The body of a packing machine is lowered on to two square beams of its stand. Four of these parts, fixed in the body's floor, find holes in the beams and then hold the body down.

Datum: underside of the floor, which rests on the beam.
- Floor 1.5 mm thick, with a 16.2 mm hole
- Beam 60 x 60 mm with 2 mm walls; a 16.5 mm hole in its upper wall and a 9 mm hole in line in its lower wall
- An M8 bolt comes up through the lower wall and reaches 18 mm past its inner face
- The bolt must not squeeze the hollow beam
- A switchgear plate begins 10 mm above the floor
- The beams carry the weight; the four parts share sideways hand pushes of 150 N
- 1,200 a year

Length is the size that matters. The pin reaches 58 mm below the floor, exactly to the inner face of the beam's lower wall. The bolt then clamps that 2 mm wall between its head and the pin. A shorter pin would let the bolt bend the wall upward, and a longer one would hold the floor off the beam.

The shank is 16 mm, with 0.1 mm a side in the floor and 0.25 mm in the beam, so four pins can enter together. A 1 mm chamfer at the tip leads them in. Around the M8 thread 4 mm of steel remains. The thread is 24 mm deep for the bolt's 18.

A collar of 22 x 3 mm sits on the floor and gives an edge to weld; it stays well under the switchgear plate.

The pin is turned from S235 bar, which welds readily to the sheet. It is coated with the body, its thread masked.

CAD program (build123d, mm):

```python
"""Body pin."""

import math
from build123d import *

BEAM_T = 2
COLUMN_W = 60
BODY_PIN_D = 16
BODY_PIN_L = COLUMN_W - BEAM_T
BODY_PIN_HEAD = (22, 3)
BODY_PIN_SOCKET = 24
BODY_T = FLOOR_T = 1.5


def outline(*corners):
    """A closed outline through corners (u, v), or (u, v, radius) where it is rounded."""
    points = [Vector(*corner[:2]) for corner in corners]
    edges, ends = [], []
    for k, corner in enumerate(corners):
        here, radius = points[k], sum(corner[2:])
        back, on = (points[k - 1] - here).normalized(), (points[(k + 1) % len(points)] - here).normalized()
        half = math.radians(back.get_angle(on)) / 2
        ends.append([here + way * radius / math.tan(half) for way in (back, on)])
        if radius:
            crown = here + (back + on).normalized() * radius * (1 / math.sin(half) - 1)
            edges.append(Edge.make_three_point_arc(ends[k][0], crown, ends[k][1]))
    edges += [Edge.make_line(a[1], b[0]) for a, b in zip(ends, ends[1:] + ends[:1]) if (b[0] - a[1]).length > 1e-6]
    face = Face(Wire(edges))
    return face if face.normal_at().Z > 0 else -face


def revolved(*corners, mode=Mode.ADD):
    """A half section of corners (radius, z), turned about Z."""
    add(revolve(Plane.XZ * outline(*corners), Axis.Z, mode=Mode.PRIVATE), mode=mode)


def turned(start, *steps, bore=0, lead=0, mouth=0):
    """A stepped round along Z from start; each step is (diameter, the z at which it ends). lead chamfers both ends, and mouth the bore's."""
    profile, z, r = [], start, bore / 2
    for d, end in steps:
        profile += [(d / 2, z), (d / 2, end)]
        z = end
    if lead:
        first, last = profile[0][0], profile[-1][0]
        profile = [(first - lead, start), (first, start + lead), *profile[1:-1], (last, z - lead), (last - lead, z)]
    revolved(*profile, *([(r + mouth, z), (r, z - mouth), (r, start + mouth), (r + mouth, start)] if mouth else [(r, z), (r, start)]))


def tapped_end(d, face, floor):
    """A blind tapped hole along Z with a countersunk mouth."""
    way = math.copysign(0.3, floor - face)
    revolved((0, face), (d / 2 + 0.3, face), (d / 2, face + way), (d / 2, floor), (0, floor), mode=Mode.SUBTRACT)


with BuildPart() as p:
    turned(-BODY_PIN_L, (BODY_PIN_D, FLOOR_T), (BODY_PIN_HEAD[0], FLOOR_T + BODY_PIN_HEAD[1]), lead=1)
    tapped_end(8, -BODY_PIN_L, BODY_PIN_SOCKET - BODY_PIN_L)

result = p.part
```
